Once a stator slot is full of wire, something has to close its mouth so that no wire can creep out and touch the rotor, which runs 0.7 mm from the bore. That's this part. The core is 48 mm long, and its insulating film stands out 3 mm at each end. From the motor's axis, the slot proper starts at a radius of 38.5 mm; the mouth there is 2.6 mm wide. Inside the 0.25 mm film the slot measures 6.0 mm at that radius and 6.8 mm at 41 mm. The film's edges end at 38.75 mm. The part is slid in from the end, by hand, over packed 0.95 mm wires, and is varnished in place. It sees up to 130 °C and 220 V. Eighteen per motor, 180,000 a year.

A flat strip would close the mouth but leave a seam along each edge of the film, where a wire could reach the steel. So the wedge is a shallow channel: a back that lies across the mouth, and two legs that reach down inside the film to a radius of 41 mm. They overlap it by 2.25 mm on each side.

The back is 6 mm wide over a 2.6 mm mouth, so it can't be pushed out. The legs splay with the slot's flanks. At 0.5 mm thick it takes little from the copper, yet is stiff enough to be slid over the wires, helped by corners rounded to 1 mm.

The material is polyester, as the heat allows it. The section is constant, so it comes as formed channel and is simply cut to 54 mm, level with the ends of the film.

The part in CadQuery (millimetres):

```python
"""Slot wedge."""

import math
import cadquery as cq

SHEET, LAMINATIONS = 0.5, 96
STACK = SHEET * LAMINATIONS
SLOTS = 18
TOOTH = 7
SLOT_TOP = 38.5
SLOT_ANGLE = 360 / SLOTS
FILM, FILM_CORNER, LINER_PROUD = 0.25, 1, 3
WEDGE_T, WEDGE_LEG = 0.5, 2.5


def slot_half(u, inset=0.0):
    """Half the width of a slot at u from the axis, between parallel teeth."""
    half_angle = math.radians(SLOT_ANGLE / 2)
    return u * math.tan(half_angle) - (TOOTH / 2 + inset) / math.cos(half_angle)


LINER_L = STACK + 2 * LINER_PROUD


def wedge_section():
    """A channel under the slot's mouth, whose legs overlap the liner."""
    back, tip = SLOT_TOP + WEDGE_T, SLOT_TOP + WEDGE_LEG
    half = [
        (SLOT_TOP, slot_half(SLOT_TOP, FILM)),
        (tip, slot_half(tip, FILM)),
        (tip, slot_half(tip, FILM + WEDGE_T)),
        (back, slot_half(back, FILM + WEDGE_T)),
    ]
    return cq.Workplane("XY").polyline([*half, *[(u, -v) for u, v in half[::-1]]]).close()


wedge = (
    wedge_section()
    .extrude(LINER_L)
    .edges("|Z").edges(">>X[1]").fillet(FILM_CORNER - WEDGE_T)
    .edges("|Z").edges("<X").fillet(FILM_CORNER)
)

result = wedge
```
